This is the left half of the hollow body of a small toy bear that its owner snaps together. Datum: centre of the joint face; x to the rear, y up, depth outwards.

- Other half: same form turned round, 0.4 mm away.
- Corner snaps at x ±35, y ±27. Shut, they measure 2.2 mm back to back; their posts need 3 mm holes and squeeze the wall to 80% of its thickness.
- Studs for neck and later parts, 3 mm holes: on top at x ±13.5, y 24.5, depth 11.5, tilted 9° outwards; at the ends at x ±29.8, y 0, depth 13, tilted 21° outwards.
- Legs: vertical 4 mm sleeves at x ±15, y −24.5, depth 11.5, with 9 mm heads inside and 9 mm washers below.
- A leg may be pulled with 70 N.
- At most 25 mm deep, light, natural material, low tool cost.
- Indoor use; 150 a year.

A light hollow half in a natural material, at 150 a year, points to 2 mm vegetable-tanned leather, pressed damp over a plug and dried there. It is 22 mm deep. The stud tilts set the walls, 9° on back and belly and 21° at the ends, and those slopes also free the piece from its plug. Outer radii of 7.5 mm at the corners and 5.5 mm round the flank spare the leather a sharp fold.

A flange about 3 mm wide runs out into 13 mm round tabs for the corner snaps. Each tab steps back by (2.2 − 0.4 − 0.4)/2 = 0.7 mm, so the snap fits while the flanges stay 0.4 mm apart.

The belly slopes but the legs are vertical, so each gets a level seat 9.2 mm across, inside and out, for the 9 mm head and washer. At 70 N the head loads π x 9 x 1.6 = 45 mm² of squeezed hide in shear, 1.5 MPa.

The part in FreeCAD (millimetres):

```python
"""Left shell. Its tabs carry the studs of the four corner snaps."""

import math
import FreeCAD as App
import Part
from FreeCAD import Vector

HIDE = 2.0  # shells
GRIP = 0.8  # a fastener squeezes the hide to this share of its thickness, and is drawn that far into it
SNAP_GAP = 2.2  # from the back of the stud to the back of the socket across a shut snap
POST_HOLE_D = 3.0
SEAM_GAP = 0.4  # the seam is not glued
DEPTH = 22.0
BACK_AT_SEAM, BACK_SLOPE = 26.0, 9.0  # half the height, and the slope of back and belly
END_AT_SEAM, END_SLOPE = 34.0, 21.0  # half the length, and the slope of chest and rump
CORNER_AT_SEAM, CORNER_SLOPE = 31.5, 30.0  # the ends are bowed, and fall back to their corners
END_FLAT = 10.0  # the middle of each end is flat, for its stud
CORNER_R, FLANK_R, ROOT_R = 7.5, 5.5, 0.5
FLANGE = 3.0
TAB_X, TAB_Y, TAB_D, TAB_BLEND_R = 35.0, 27.0, 13.0, 2.0  # the upper front tab lies under the neck
TAB_LIFT = (SNAP_GAP - (1 - GRIP) * HIDE - SEAM_GAP) / 2  # the tabs part, with a snap between them
TAB_FLAT_R, TAB_RAMP_R = 5.5, 14.0
STUD_X, STUD_DEPTH, END_STUD_DEPTH = 13.5, 11.5, 13.0
SEAT_D, SEAT_BLEND, SEAT_RISE = 9.2, 1.2, 1.0  # a level seat in the belly over each leg
LEG_X = 15.0
SLEEVE_D = 4.0


def wall(at_seam, slope, depth, inset=0.0):
    """How far a shell's wall lies from its middle at that depth: the white face, or that far inside it."""
    return at_seam - (depth - HIDE) * math.tan(math.radians(slope)) - inset / math.cos(math.radians(slope))


BACK_Y = wall(BACK_AT_SEAM, BACK_SLOPE, STUD_DEPTH)
END_X = wall(END_AT_SEAM, END_SLOPE, END_STUD_DEPTH)
# each seat is a point on the white face and the direction out of it
BACK_OUT = Vector(0, math.cos(math.radians(BACK_SLOPE)), math.sin(math.radians(BACK_SLOPE)))
BACK_SEATS = [(Vector(x, BACK_Y, STUD_DEPTH), BACK_OUT) for x in (-STUD_X, STUD_X)]
END_SEATS = [
    (
        Vector(way * END_X, 0, END_STUD_DEPTH),
        Vector(way * math.cos(math.radians(END_SLOPE)), 0, math.sin(math.radians(END_SLOPE))),
    )
    for way in (-1, 1)
]
LEG_SEATS = [(Vector(x, -BACK_Y, STUD_DEPTH), Vector(0, -1, 0)) for x in (-LEG_X, LEG_X)]
TAB_SEATS = [(Vector(x, y, TAB_LIFT + HIDE), Vector(0, 0, 1)) for x in (-TAB_X, TAB_X) for y in (-TAB_Y, TAB_Y)]


def bulge(inset):
    """The bulge of a shell, that far inside its white face."""
    sections = []
    for depth in (-HIDE, DEPTH - inset):
        back = wall(BACK_AT_SEAM, BACK_SLOPE, depth, inset)
        end = wall(END_AT_SEAM, END_SLOPE, depth, inset)
        corner = wall(CORNER_AT_SEAM, CORNER_SLOPE, depth) - inset * math.cos(math.radians(CORNER_SLOPE))
        flat = END_FLAT / 2
        # the middle of the arc that leaves the flat tangentially and ends at the corner
        half = math.atan2(end - corner, back - flat)
        bow_r = (back - flat) / math.sin(2 * half)
        bow_x = end - bow_r * (1 - math.cos(half))
        bow_y = flat + bow_r * math.sin(half)
        curves = [
            Part.LineSegment(Vector(end, -flat, depth), Vector(end, flat, depth)),
            Part.Arc(Vector(end, flat, depth), Vector(bow_x, bow_y, depth), Vector(corner, back, depth)),
            Part.LineSegment(Vector(corner, back, depth), Vector(-corner, back, depth)),
            Part.Arc(Vector(-corner, back, depth), Vector(-bow_x, bow_y, depth), Vector(-end, flat, depth)),
            Part.LineSegment(Vector(-end, flat, depth), Vector(-end, -flat, depth)),
            Part.Arc(Vector(-end, -flat, depth), Vector(-bow_x, -bow_y, depth), Vector(-corner, -back, depth)),
            Part.LineSegment(Vector(-corner, -back, depth), Vector(corner, -back, depth)),
            Part.Arc(Vector(corner, -back, depth), Vector(bow_x, -bow_y, depth), Vector(end, -flat, depth)),
        ]
        sections.append(Part.Wire([curve.toShape() for curve in curves]))
    solid = Part.makeLoft(sections, True, True)
    corners = [e for e in solid.Edges if e.BoundBox.ZLength > HIDE and abs(e.CenterOfMass.y) > END_FLAT]
    solid = solid.makeFillet(CORNER_R - inset, corners)
    top = max(solid.Faces, key=lambda face: face.CenterOfMass.z)
    solid = solid.makeFillet(FLANK_R - inset, top.Edges)
    pads, recesses = [], []
    for point, out in LEG_SEATS:
        seat = point - out * inset
        pads.append(Part.makeCone(SEAT_D / 2 + SEAT_BLEND, SEAT_D / 2, SEAT_RISE, seat - out * SEAT_RISE, out))
        recesses.append(Part.makeCone(SEAT_D / 2 + SEAT_BLEND, SEAT_D / 2, SEAT_RISE, seat + out * SEAT_RISE, out * -1))
    solid = solid.multiFuse(pads)
    for recess in recesses:
        solid = solid.cut(recess)
    return solid.removeSplitter()


def shell_form(inset):
    """All that lies under a shell's white face (inset 0) or under its flesh side (inset HIDE): a plate, a ramp at each tab, the bulge."""
    slope = Part.BSplineCurve()
    slope.interpolate(
        [Vector(TAB_FLAT_R, 0, TAB_LIFT), Vector(TAB_RAMP_R, 0, 0)],
        InitialTangent=Vector(1, 0, 0),
        FinalTangent=Vector(1, 0, 0),
    )
    base = Part.makePolygon([
        Vector(TAB_RAMP_R, 0, 0),
        Vector(0, 0, 0),
        Vector(0, 0, TAB_LIFT),
        Vector(TAB_FLAT_R, 0, TAB_LIFT),
    ])
    profile = Part.Face(Part.Wire(base.Edges + [slope.toShape()]))
    ramp = profile.revolve(Vector(0, 0, 0), Vector(0, 0, 1), 360)

    level = HIDE - inset
    half_x, half_y = TAB_X + TAB_RAMP_R + FLANGE, TAB_Y + TAB_RAMP_R + FLANGE
    plate = Part.makeBox(2 * half_x, 2 * half_y, DEPTH, Vector(-half_x, -half_y, level - DEPTH))
    ramps = []
    for x in (-TAB_X, TAB_X):
        for y in (-TAB_Y, TAB_Y):
            # the seam of each ramp faces away from the bulge
            turn = App.Rotation(Vector(0, 0, 1), math.degrees(math.atan2(y, x)))
            ramps.append(ramp.transformed(App.Placement(Vector(x, y, level), turn).toMatrix()))
    hump = bulge(inset)
    form = plate.multiFuse(ramps).fuse(hump)

    # the root of the bulge, where it rises from the plate and the ramps
    root = []
    for e in form.Edges:
        if e.BoundBox.ZMax < level + HIDE:
            middle = Part.Vertex(e.valueAt((e.FirstParameter + e.LastParameter) / 2))
            if hump.distToShape(middle)[0] < 0.01:
                root.append(e)
    return form.makeFillet(ROOT_R + inset, root)


def shell_outline():
    """The trim line: a narrow flange that runs out into a round tab at each corner."""
    end, corner, back = END_AT_SEAM + FLANGE, CORNER_AT_SEAM + FLANGE / 2, BACK_AT_SEAM + FLANGE
    height = Vector(0, 0, DEPTH + 2 * HIDE)
    curves = [
        Part.Arc(Vector(corner, -back, -HIDE), Vector(end, 0, -HIDE), Vector(corner, back, -HIDE)),
        Part.LineSegment(Vector(corner, back, -HIDE), Vector(-corner, back, -HIDE)),
        Part.Arc(Vector(-corner, back, -HIDE), Vector(-end, 0, -HIDE), Vector(-corner, -back, -HIDE)),
        Part.LineSegment(Vector(-corner, -back, -HIDE), Vector(corner, -back, -HIDE)),
    ]
    flange = Part.Face(Part.Wire([curve.toShape() for curve in curves])).extrude(height)
    tabs = []
    for x in (-TAB_X, TAB_X):
        for y in (-TAB_Y, TAB_Y):
            root = Vector(x - math.copysign(TAB_D / 2, x), y - math.copysign(TAB_D / 2, y), -HIDE)
            tip = Vector(x, y, -HIDE)
            along = (tip - root) * (TAB_D / 2 / (tip - root).Length)
            side = Vector(-along.y, along.x, 0)
            curves = [
                Part.LineSegment(root - side, tip - side),
                Part.Arc(tip - side, tip + along, tip + side),
                Part.LineSegment(tip + side, root + side),
                Part.LineSegment(root + side, root - side),
            ]
            tabs.append(Part.Face(Part.Wire([curve.toShape() for curve in curves])).extrude(height))
    outline = flange.multiFuse(tabs).removeSplitter()
    blends = [
        e
        for e in outline.Edges
        if e.BoundBox.ZLength > DEPTH
        and (abs(e.CenterOfMass.x) < TAB_X - TAB_D / 2 or abs(e.CenterOfMass.y) < TAB_Y - TAB_D / 2)
    ]
    return outline.makeFillet(TAB_BLEND_R, blends)


def shell_holes(tab_hole_d):
    """Each hole's seat and diameter: four studs, two legs, four tabs."""
    groups = ((BACK_SEATS + END_SEATS, POST_HOLE_D), (LEG_SEATS, SLEEVE_D), (TAB_SEATS, tab_hole_d))
    return [(seat, d) for seats, d in groups for seat in seats]


tab_hole_d = POST_HOLE_D

part = shell_outline().common(shell_form(0)).cut(shell_form(HIDE))
for (point, out), d in shell_holes(tab_hole_d):
    part = part.cut(Part.makeCylinder(d / 2, 2.5 * HIDE, point - out * (1.5 * HIDE), out))

result = part
Part.show(result)
```
